Design the forearm of a palletizing robot. X runs from elbow to wrist axis, 800 mm; W is sideways from the midplane.

- Elbow reducer: seat at W −14, flange 190, spigot 160 reaching W −50, twelve M8 on 175.
- Motor flange behind it: 200 mm, face at W −62, spigot 160, six M8 on 180.
- Wrist: a fork with cheeks at W −34 and 60; 25 mm shaft on two 25 × 47 × 15 taper bearings, with 52 mm seals.
- A levelling link sweeps past from W 33 outward, and its eye, at radius 245 from the elbow, from W 25. With the forearm 29° above level it hits the wrist's shaft.
- Folding, a 40 mm rubber pad lands at X 245, Y 53, W −8. Rising, a 40 mm pad on this part meets an iron ear at radius 130, −131° from X, W 11. Allow 31 kN each, as the motor may drive on into the pad at its peak.
- Elbow torque peaks at 1,500 N m. Every kilogram here loads the shoulder.
- Four lines to the wrist should run protected.
- An M12 × 1 limit sensor sits at radius 120, −104° from X. It trips at 25.5° above level, and the drives stop within 3° more.
- A 6 mm zero pin enters at X 0, Y 120. A hose clamp takes two M5, 52 mm apart across X, at X 165, Y −25, W −84; a cable clip takes one M5 at X 684, Y −40, W −42.
- Yearly need: 300.

Weight counts most here, so the forearm is A356, sand-cast hollow round a core with 7 mm walls. It tapers with the bending moment: 131 mm wide at X 250, 91 at X 430, 67 at X 600. A tip load that brings 1,500 N m to the elbow bends it by about 690 N m at X 430, which stays under 20 MPa.

One 160 mm bore runs right through the head. Reducer and motor flange centre in it from both sides, so they share an axis.

The wrist's eye is 60 mm wide, which leaves 4 mm to the far cheek and 3 mm to the link. Its two taper bearings sit in one through bore against circlips, so no shoulder needs machining inside.

A cast land takes the folding pad. A lug beside the head carries the other pad, and passes its load straight to the ear. This pad doesn't guard the levelling link: until the lower arm has swung 69° forward from its folded pose, a rising forearm brings the link against the wrist's shaft before the pad lands, and up to 77° it still can, as the pad gives 19 mm, or 8°, with the motor at its peak. The limit sensor in the same lug has to stop the drives first, so the robot mustn't run without it. The wrist's lines enter the hollow at X 280 and leave at X 620, through 38 mm holes.

The model, in build123d:

```python
"""Forearm."""

import functools
import math
from bisect import bisect
from itertools import accumulate
from build123d import *

FOREARM_L = 800
ARM_ANGLE, FOREARM_ANGLE = 59, 216  # the folded transport pose
STOCK, DRAFT = 3, 2  # on castings
PRESS = 0.04
SEAL_SLOPE = 20  # of every lead-in that a seal's lip, its rim or an O-ring passes, DIN 3760 and 3771
SEAL_MOUTH = 1
CORD_MOUTH = 2.5
ELBOW_RANGE = 132
OVERRUN = 2
PAD_R = 130
ZERO_D = 6
ZERO_R = 120
LINER_D = 38
LINER_RIM = 42
PAD_STUD = 10
SEAT_W = -14
HOUSING_W = -62
CASE_FLANGE_D = 190
CASE_SPIGOT_D = 160
CASE_PCD = 175
CASE_N = 12
COVER_PCD = 180
COVER_N = 6
COVER_START = 15
EAR_ANGLE = -108
CLIP_PITCH = 52
FOREARM_PARTING, FOREARM_WALL = -12, 7
FOREARM_ROWS = [(*row, 4.5, FOREARM_PARTING) for row in [(20, -88, 100, -60, 6), (110, -87, 88, -72, 8), (250, -83, 48, -78, 8), (430, -73, 18, -62, 10), (600, -61, 6, -42, 20), (735, -48, 7, -29, 26), (770, -41, 11, -27, 26), (803, -28, 15, -26, 26)]]
FOREARM_HEAD_R, FOREARM_HEAD_W, FOREARM_EYE_R, FOREARM_EYE_W = 108, 10, 33, 30
FOREARM_HOLES, FOREARM_CLIP, FOREARM_CLIP_W = [(280, -22, -80), (620, -26, -44)], (165, -25), -84
WRIST_LINES_CLIP, WRIST_LINES_CLIP_W = (684, -40), -42
FOLD_PAD, FOLD_PAD_ANGLE, FOLD_LAND = (243, 44), -12, (44, 18)  # it lands on the lower arm's buffer
ELBOW_PAD, ELBOW_PAD_W = (40, 50, 8, 25), 11
STOP_LUG, STOP_LUG_W = [(102, 25, 3), (153, 25, 3), (149, 46, 8), (110, 70, 6), (84, 70, 4)], 30  # corners along the pad's radius and across it, then the height of its top
STOP_LUG_FOOT = [(98, 25, 2), (153, 25, 3), (149, 48, 8), (52, 94, 2), (84, 56, 40)]
LIMIT_R = 120
LIMIT_AHEAD = 27
LIMIT_SENSOR = (12, 1, 34)
LIMIT_THREAD = 21
SEAL_D = 52
BEARING_D = 47
GROOVE_D = 49.5
GROOVE_W = 1.85
CIRCLIP_T = 1.75
TAPER_SEAT_D = BEARING_D - PRESS
WRIST_SHOULDER = 4
THREAD = {3: (0.5, 2.5, 3.4, 6.5, 5.5, 2.5), 4: (0.7, 3.3, 4.5, 8, 7, 3), 5: (0.8, 4.2, 5.5, 10, 8.5, 4), 6: (1, 5, 6.6, 11, 10, 5), 8: (1.25, 6.8, 9, 15, 13, 6), 10: (1.5, 8.5, 11, 18, 16, 8), 12: (1.75, 10.2, 13.5, 20, 18, 10)}
RISES, SINKS = (Align.CENTER, Align.CENTER, Align.MIN), (Align.CENTER, Align.CENTER, Align.MAX)
FLIP = Rot(180, 0, 0)


def polar(r, angle, about=(0, 0)):
    return about[0] + r * math.cos(math.radians(angle)), about[1] + r * math.sin(math.radians(angle))


def circle_of(pcd, count, start=0, about=(0, 0)):
    return [polar(pcd / 2, start + 360 * k / count, about) for k in range(count)]


def across(about, pitch):
    return [(about[0], about[1] + s * pitch / 2) for s in (-1, 1)]


def on(points, z, frame=Location(), under=False):
    """Places on a face at height z that looks up, or down."""
    return [frame * Pos(x, y, z) * (FLIP if under else Location()) for x, y, *_ in points]


def swung(corners, angle):
    """Corners (x, y, radius), turned about the origin."""
    return [(*polar(y, angle + 90, polar(x, angle)), r) for x, y, r in corners]


def pad_seat(size, angle, w, sense=1, rise=0):
    """The seat of a stop pad that looks anticlockwise (sense 1) or clockwise. rise: how far it lies above the start of its lug's draft."""
    back, lean = size[3] + abs(rise) * math.tan(math.radians(DRAFT)), math.copysign(DRAFT, rise) if rise else 0
    return Rot(0, 0, angle) * Pos(PAD_R, -sense * back, w) * Rot(sense * (lean - 90), 0, 0)


LUG_ANGLE = EAR_ANGLE + ARM_ANGLE - FOREARM_ANGLE + ELBOW_RANGE + OVERRUN  # on the forearm
ELBOW_PAD_SEAT = pad_seat(ELBOW_PAD, LUG_ANGLE, ELBOW_PAD_W, -1, ELBOW_PAD_W - FOREARM_PARTING)
LIMIT_AT = polar(LIMIT_R, LUG_ANGLE + LIMIT_AHEAD)


def bore(places, d, depth, lead_in=0.0):
    """A flat-bottomed hole under each place."""
    with Locations(*places):
        Cylinder(d / 2, depth, align=SINKS, mode=Mode.SUBTRACT)
        if lead_in:
            Cone(d / 2, d / 2 + lead_in, lead_in, align=SINKS, mode=Mode.SUBTRACT)


def mouth(places, d, length):
    """A bore's lead-in for a lip seal or an O-ring."""
    with Locations(*places):
        Cone(d / 2, d / 2 + length * math.tan(math.radians(SEAL_SLOPE)), length, align=SINKS, mode=Mode.SUBTRACT)


def tapped(places, d, depth):
    """A blind thread, with its tap drill three pitches deeper."""
    bore(places, d, depth)
    bore(places, THREAD[d][1], depth + 3 * THREAD[d][0])


def faced(places, d, stock=2 * STOCK):
    """Takes the stock off a round pad."""
    with Locations(*places):
        Cylinder(d / 2, stock, align=RISES, mode=Mode.SUBTRACT)


def belt(circles, z=0.0, inset=0.0):
    """The outline that runs anticlockwise round circles (x, y, radius), and past hollow ones of negative radius."""
    circles = [(x, y, r - inset) for x, y, r in circles]
    ways = [math.atan2(b[1] - a[1], b[0] - a[0]) - math.acos((a[2] - b[2]) / math.dist(a[:2], b[:2])) for a, b in zip(circles, circles[1:] + circles[:1])]
    edges = []
    for k, c in enumerate(circles):
        spot = lambda c, a: (c[0] + c[2] * math.cos(a), c[1] + c[2] * math.sin(a), z)
        turn = math.copysign((math.copysign(1, c[2]) * (ways[k] - ways[k - 1])) % math.tau, c[2])
        edges.append(Edge.make_three_point_arc(spot(c, ways[k - 1]), spot(c, ways[k] - turn / 2), spot(c, ways[k])))
        edges.append(Edge.make_line(spot(c, ways[k]), spot(circles[(k + 1) % len(circles)], ways[k])))
    return Face(Wire(edges))


def outline(corners, z=0.0):
    """A polygon through corners (x, y, radius), anticlockwise."""
    spots, runs = [Vector(x, y, z) for x, y, _ in corners], []
    for k, p in enumerate(spots):
        a, b, r = (spots[k - 1] - p).normalized(), (spots[(k + 1) % len(spots)] - p).normalized(), corners[k][2]
        half = math.acos(a.dot(b)) / 2
        runs.append((p + a * (r / math.tan(half)), p + (a + b).normalized() * (r / math.sin(half) - r), p + b * (r / math.tan(half))))
    arcs = [Edge.make_three_point_arc(*run) for run, corner in zip(runs, corners) if corner[2]]
    return Face(Wire(arcs + [Edge.make_line(a[2], b[0]) for a, b in zip(runs, runs[1:] + runs[:1])]))


def disc(at, r, z=0.0):
    return Face(Wire.make_circle(r, Plane((*at[:2], z))))


def pad(at, w, h, r, z=0.0):
    return outline([(at[0] + sx * w / 2, at[1] + sy * h / 2, r) for sx, sy in ((-1, -1), (1, -1), (1, 1), (-1, 1))], z)


def drafted(face, to, edge=0.0, taper=DRAFT):
    """A cast block from a level face to the height to, drawn in by the draft, its far edge rounded."""
    rise = to - face.center().Z
    face = face if face.normal_at().Z * rise > 0 else -face
    block = Solid.extrude_taper(face, Vector(0, 0, rise), taper)
    return block.fillet(edge, block.faces().sort_by(Axis.Z)[-1 if rise > 0 else 0].edges()) if edge else block


def prism(face, to):
    return Solid.extrude(face, Vector(0, 0, to - face.center().Z))


def revolved(corners):
    """A solid of revolution about Z from corners (r, z) or (r, z, fillet)."""
    return Solid.revolve(Plane.XZ.location * outline([(*c, 0)[:3] for c in corners]), 360, Axis.Z)


def section(x, y0, y1, z0, z1, n, mid, slope):
    """The outline across X at x: y0 to y1 wide at height mid, z0 to z1 high; n is how full it is. Both halves lean in from mid by slope."""
    y, half, edges = (y0 + y1) / 2, (y1 - y0) / 2, []
    for high in (z1 - mid, z0 - mid):
        lean = min(slope * abs(high), 0.6 * half)
        turns = [k * math.pi / 400 for k in range(401)]
        rise = [abs(math.sin(t)) ** (2 / n) if 0 < k < 400 else 0 for k, t in enumerate(turns)]
        fine = [Vector(x, y + (half - lean * r) * math.copysign(abs(math.cos(t)) ** (2 / n), math.cos(t)), mid + high * r) for t, r in zip(turns, rise)]
        run = [0, *accumulate((b - a).length for a, b in zip(fine, fine[1:]))]
        spots = [(bisect(run, s := run[-1] * k / 12) - 1, s) for k in range(1, 12)]
        points = [fine[0], *(fine[i] + (fine[i + 1] - fine[i]) * ((s - run[i]) / (run[i + 1] - run[i])) for i, s in spots), fine[-1]]
        ways = [Vector(0, -lean, way * high).normalized() * (run[-1] / 12) for way in (1, -1)]
        edges.append(Edge.make_spline(points, ways, parameters=list(range(13)), scale=False))
    return Wire(edges)


def row_at(rows, x):
    """The row at x, on curves that pass through the given rows and never overshoot them."""
    rates = [[(v - u) / (b[0] - a[0]) for u, v in zip(a, b)] for a, b in zip(rows, rows[1:])]
    slopes = [rates[0], *([2 * p * q / (p + q) if p * q > 0 else 0 for p, q in zip(a, b)] for a, b in zip(rates, rates[1:])), rates[-1]]
    k = min(bisect([r[0] for r in rows], x), len(rows) - 1) - 1
    h = rows[k + 1][0] - rows[k][0]
    t = (x - rows[k][0]) / h
    return [(1 + 2 * t) * (1 - t) ** 2 * a + t * (1 - t) ** 2 * h * p + t * t * (3 - 2 * t) * b + t * t * (t - 1) * h * q for a, b, p, q in zip(rows[k], rows[k + 1], slopes[k], slopes[k + 1])]


def beam(rows, x0, x1, wall=0.0, count=20):
    """A smooth solid through rows from x0 to x1; with wall, the room inside it."""
    laid = [row_at(rows, x0 + (x1 - x0) * k / (count - 1)) for k in range(count)]
    return Solid.make_loft([section(x, y0 + wall, y1 - wall, z0 + wall, z1 - wall, n, mid, math.tan(math.radians(DRAFT))) for x, y0, y1, z0, z1, n, mid in laid])


@functools.cache
def forearm_outside():
    head, eye = disc((0, 0), FOREARM_HEAD_R, FOREARM_PARTING), disc((FOREARM_L, 0), FOREARM_EYE_R + 1, FOREARM_PARTING)
    lug = belt([(2, 124, 10), (-14, 92, 10), (34, 92, 10)], FOREARM_PARTING)
    with BuildPart() as arm:
        add(beam(FOREARM_ROWS, FOREARM_ROWS[0][0], FOREARM_ROWS[-1][0]))
        add([drafted(head, FOREARM_HEAD_W, 2), drafted(head, HOUSING_W - STOCK)])
        add([drafted(eye, FOREARM_EYE_W + STOCK), drafted(eye, -FOREARM_EYE_W - STOCK)])
        add(drafted(lug, -40, 3))
        stop, foot = (outline(swung(corners, LUG_ANGLE), FOREARM_PARTING) for corners in (STOP_LUG, STOP_LUG_FOOT))
        crown = revolved([(0, FOREARM_PARTING), (PAD_R + 28, FOREARM_PARTING), (PAD_R + 26, STOP_LUG_W + 1, 20), (0, STOP_LUG_W + 1)])
        add([drafted(foot, FOREARM_HEAD_W - 3), drafted(foot, -36), drafted(stop, STOP_LUG_W) & crown])
        land = Pos(*FOLD_PAD) * Rot(0, 0, FOLD_PAD_ANGLE) * pad((0, 0), *FOLD_LAND, 4, FOREARM_PARTING)
        add([drafted(land, FOREARM_HEAD_W, 2), drafted(land, -26, 2)])
        add(drafted(disc(WRIST_LINES_CLIP, 10, -20), WRIST_LINES_CLIP_W, taper=5))
        add(drafted(pad(FOREARM_CLIP, 32, CLIP_PITCH + 26, 10, -55), FOREARM_CLIP_W, 2, 5))
        for x, y, w in FOREARM_HOLES:
            add(drafted(disc((x, y), LINER_RIM / 2 + 4, w + 14), w, taper=8))
    return arm.part


@functools.cache
def forearm_room():
    """The hollow, and the holes by which the wrist's cables go in and out."""
    with BuildPart() as room:
        add(beam(FOREARM_ROWS, 116, 745, FOREARM_WALL))
        add(drafted(disc(WRIST_LINES_CLIP, 10, WRIST_LINES_CLIP_W), -22, taper=5), mode=Mode.SUBTRACT)
        for hole in FOREARM_HOLES:
            add(prism(disc(hole, LINER_D / 2, FOREARM_PARTING - 5), -100))
    return room.part


def groove_floors(low, high):
    """Where the grooves of two circlips begin, whose outer faces lie at low and high."""
    return low + CIRCLIP_T - GROOVE_W, high - CIRCLIP_T


def taper_seat(centre, back, face, shoulders):
    """One bore through a hub for a pair of taper roller bearings, with the grooves of the circlips between them."""
    bore(on([centre], face), TAPER_SEAT_D, face - back)
    for floor in groove_floors(*shoulders):
        bore(on([centre], floor, under=True), GROOVE_D, GROOVE_W)


with BuildPart() as arm:
    add(forearm_outside())
    add(forearm_room(), mode=Mode.SUBTRACT)
    # the elbow reducer's seat
    faced(on([(0, 0)], SEAT_W), CASE_FLANGE_D + 3, 30)
    faced(on([(0, 0)], HOUSING_W, under=True), 2 * FOREARM_HEAD_R, 20)
    bore(on([(0, 0)], SEAT_W), CASE_SPIGOT_D, SEAT_W - HOUSING_W)
    mouth(on([(0, 0)], SEAT_W) + on([(0, 0)], HOUSING_W, under=True), CASE_SPIGOT_D, CORD_MOUTH)
    tapped(on(circle_of(CASE_PCD, CASE_N), SEAT_W), 8, 19)
    tapped(on(circle_of(COVER_PCD, COVER_N, COVER_START), HOUSING_W, under=True), 8, 19)
    eye_faces = on([(FOREARM_L, 0)], FOREARM_EYE_W) + on([(FOREARM_L, 0)], -FOREARM_EYE_W, under=True)
    faced(eye_faces, 80)
    bore(eye_faces, SEAL_D, 8)
    mouth(eye_faces, SEAL_D, SEAL_MOUTH)
    taper_seat((FOREARM_L, 0), -FOREARM_EYE_W, FOREARM_EYE_W, (-WRIST_SHOULDER, WRIST_SHOULDER))
    tapped(on(across(FOREARM_CLIP, CLIP_PITCH), FOREARM_CLIP_W, under=True) + on([WRIST_LINES_CLIP], WRIST_LINES_CLIP_W, under=True), 5, 10)
    bore(on([(0, ZERO_R)], 0), ZERO_D, 40)
    tapped([ELBOW_PAD_SEAT], ELBOW_PAD[2], PAD_STUD + 2)
    bore(on([LIMIT_AT], STOP_LUG_W), LIMIT_SENSOR[0], LIMIT_THREAD)
    bore(on([LIMIT_AT], STOP_LUG_W), LIMIT_SENSOR[0] - LIMIT_SENSOR[1], 70)

result = arm.part
```
